Inside a soft robotic finger, light has to travel from an infrared LED up one flank, round below the fingertip and back to a photodiode, and weaken as the finger bends. This part carries that light. Take Z from the root face toward the tip and Y toward the palm: the two 3 mm lenses stand on X = ±6.1, Y = 1 and end at Z = 4.2. An opaque silicone channel, open toward the back until a lid closes it, will follow the part's outline. Channel and part together get 3 mm square along legs centred on X = ±5.6, Y = 0.5, and 4 mm square over the first 8 mm. The loop must end before Z = 64. The finger bends by up to 130° between Z = 20 and 55, about a layer at Y = 6 that keeps its length. Ten a year are made.

Bending lengthens this path by 2.27 × 5.5 = 12.5 mm over 35 mm, about 36%. Glass or hard plastic fibre can't do that, so the core is a clear polyurethane rubber. It is poured straight into its silicone channel, which is its mould, and stays there.

A 1 mm square section leaves 1 mm of opaque rubber on each side of it in the 3 mm legs. At the lenses 1 mm would cover only 14% of a lens's face. The core therefore widens to 2 mm square there, which covers 57%, and its 2.8 mm diagonal still fits within the lens. It tapers between Z = 4.2 and 8.

The face toward the open side stays in one plane from end to end, so the pour can be levelled in one go. The legs join in a half circle of 5.6 mm radius without a sharp corner, and the loop's outer edge lies at Z = 62.

The model, in build123d:

```python
"""Short middle core."""

import functools
import math
from build123d import *

DIGIT_R = 9
ROOT_L, TIP_L = 20, 22  # what doesn't bend, at either end
RING_PITCH = 2.5
RINGS = {"short": 14, "medium": 20, "long": 24, "thumb": 14}  # slits of the sleeve
CURL = {"short": 0, "medium": 0, "long": 0, "thumb": 30}
SKIN = 0.75  # silicone over the sleeve
FABRIC_T = 0.5
STRIP_Y = 6.5
NEUTRAL_Y = STRIP_Y - FABRIC_T
GUIDE_W, CORE_W, LID_T = 3, 1, 1
RIM_W = 0.6  # the channel's rims stand beside the lid
CORNER_LANE = DIGIT_R - SKIN - GUIDE_W / 2  # the bottom guide lies under the skin in the palm side's corners
LANES = {"top": (3.7, -3.9), "middle": (5.6, 0.5), "bottom": (CORNER_LANE, CORNER_LANE)}  # x and y of the right leg
FACING = {"top": 1, "middle": -1, "bottom": 1}  # the way along Y that its lid faces
END_W, END_L, END_CHAMFER = 4, 8, 1.2
END_SIDE = {"top": 1, "middle": 1, "bottom": -1}  # they stand out from the leg to this side
ENDS = {lane: (x + END_SIDE[lane] * (END_W - GUIDE_W) / 2, y - FACING[lane] * (END_W - GUIDE_W) / 2) for lane, (x, y) in LANES.items()}
FUNNEL_W = END_W - 2 * LID_T  # the core widens to this at the lens
LENS_L = 4.2
LOOP_END = {"top": 8, "middle": 8, "bottom": TIP_L - DIGIT_R}  # how far each loop reaches into the tip; the bottom one lies under the pad


def curl_centre(size):
    """Y of the axis of the thumb's arc; the uncut strip keeps its length."""
    return NEUTRAL_Y + RINGS[size] * RING_PITCH / math.radians(CURL[size])


def station(size, part=1):
    """The cross-section that part of the way along the slits; at 1 the tip begins."""
    if not CURL[size]:
        return Pos(0, 0, ROOT_L + part * RINGS[size] * RING_PITCH)
    return Pos(0, curl_centre(size), ROOT_L) * Rot(-CURL[size] * part, 0, 0) * Pos(0, -curl_centre(size), 0)


def run(size, section, start, past=0, part=1):
    """That section along a digit: from Z = start, over that part of the slits, and so far past them."""
    length = part * RINGS[size] * RING_PITCH
    with BuildPart() as bar:
        if not CURL[size]:
            extrude(Pos(0, 0, start) * section, ROOT_L - start + length + past, (0, 0, 1))
        else:
            extrude(Pos(0, 0, start) * section, ROOT_L - start, (0, 0, 1))
            revolve(Pos(0, 0, ROOT_L) * section, Axis((0, curl_centre(size), ROOT_L), (-1, 0, 0)), CURL[size] * part)
            if past:
                extrude(station(size) * section, past, toward(station(size)))
    return bar.part


def guide_section(lane, what, thick=False):
    """Section of the outside, core, lid or cladding of a guide's right leg, or of its thick end."""
    centre, width = (ENDS[lane], END_W) if thick else (LANES[lane], GUIDE_W)
    mode = Mode.SUBTRACT if what == "cladding" else Mode.ADD
    with BuildSketch() as section:
        if what in ("outside", "cladding"):
            Rectangle(width, width)
            if thick:
                chamfer(section.vertices().sort_by(Axis((0, 0, 0), (1, -FACING[lane], 0)))[-1], END_CHAMFER)
        if what in ("core", "cladding") and not thick:
            Rectangle(CORE_W, CORE_W, mode=mode)
        if what in ("lid", "cladding"):
            with Locations((0, FACING[lane] * (width - LID_T) / 2)):
                Rectangle(width - 2 * RIM_W, LID_T, mode=mode)
    return Pos(*centre) * section.sketch


def funnel(lane):
    """The core's end, from the lens to the leg."""
    with BuildPart() as end:
        for centre, z, width in ((ENDS[lane], LENS_L, FUNNEL_W), (LANES[lane], END_L, CORE_W)):
            with BuildSketch(Plane((*centre, z))):
                Rectangle(width, width)
        loft(ruled=True)
    return end.part


@functools.cache
def strand(size, lane, what):
    """That section along a guide: two thick ends, two legs and the loop."""
    section, lead, mouth = guide_section(lane, what), LOOP_END[lane] - LANES[lane][0] - GUIDE_W / 2, funnel(lane)
    leg, turn = run(size, section, END_L, lead), station(size) * Pos(0, 0, lead)
    end = None if what == "core" else guide_section(lane, what, thick=True)
    with BuildPart() as guide:
        if end:
            extrude(end, END_L, (0, 0, 1))
        if what in ("core", "cladding"):
            add(mouth, mode=Mode.SUBTRACT if end else Mode.ADD)
        add(leg)
        mirror(about=Plane.YZ)
        revolve(turn * section, Axis((0, 0, 0), (0, -1, 0)).located(turn), 180)
    return guide.part


def at(place, x=0, y=0, z=0):
    return (place * Pos(x, y, z)).position


def toward(place, x=0, y=0, z=1):
    return (at(place, x, y, z) - at(place)).normalized()


size = "short"
lane = "middle"

result = strand(size, lane, "core")
```
